The cross-travel screw of a laboratory autosampler is held endwise by one 626 bearing in a side plate. This piece keeps that bearing in. It must come off from outside, because the drive belt is changed through the bearing's place.

Datum: the screw's axis and the plate's outer face.
- Bearing: outer ring 19 mm, inner ring 10.2 mm. It stands 0.04 mm proud of a recess floor that lies 3 mm below the outer face.
- Recess: round-ended, 46.4 x 30.4 mm, long side upright.
- Two M3 threads in the recess floor, 17 mm above and below the axis, 7 mm deep.
- A turning lock nut, 8 mm across flats, reaches 2.5 mm out from the bearing.
- A painted end cap lies flat on the outer face, so nothing may stand out.
- Thrust: up to 120 N either way.
- Quantity: 150 a year.

Only the outer ring may be touched. A 15 mm hole leaves a 2 mm band bearing on the 19 mm ring, and clears both the inner ring and the lock nut, whose corners measure 9.2 mm.

Because the bearing stands 0.04 mm proud, the screws pull the cap onto the ring before it reaches the recess floor. The ring is therefore nipped and can't shift in its seat.

The plate is 2.9 mm thick and 46 x 30 mm, which drops into the recess with 0.2 mm all round. A 3 mm plate, lying on the proud ring, would stand at least 0.04 mm out of the 3 mm recess and keep the end cap from lying flat. At 2.9 mm it lies 0.06 mm below the side plate's outer face, and the ring is nipped just the same. Countersunk M3 x 8 screws keep their heads flush and still take 5 mm of thread. They share 120 N, 60 N each.

It is milled from 6061-T6, tumbled to take off the edges, and anodised.

The model, in CadQuery:

```python
"""X bearing cap. Nips the fixed bearing's outer ring. With it and the bearing out, a new belt passes over the screw's end.

The screw's axis is z. z = 0 is the side plate's inner face and z = 10 its outer face; x points up in the machine.
"""

import cadquery as cq

CLEARANCE = {2.5: 2.9, 3: 3.4, 4: 4.5, 5: 5.5, 6: 6.6}
SUNK_HEAD = 6.72  # ISO 10642 M3
SIDE_T = 10
SHOULDER_D = 15
X_CAP_SIZE, X_CAP_T, X_CAP_BOLTS = (46, 30), 2.9, 17
X_CAP_RECESS = 3  # deeper than the cap is thick, since the cap lies on a ring 0.04 proud of the recess floor

cap = (
    cq.Workplane("XY", origin=(0, 0, SIDE_T - X_CAP_RECESS))
    .slot2D(*X_CAP_SIZE)
    .extrude(X_CAP_T)
    .faces(">Z")
    .workplane()
    .hole(SHOULDER_D)
    .pushPoints([(-X_CAP_BOLTS, 0), (X_CAP_BOLTS, 0)])
    .cskHole(CLEARANCE[3], SUNK_HEAD, 90)
)

result = cap
```
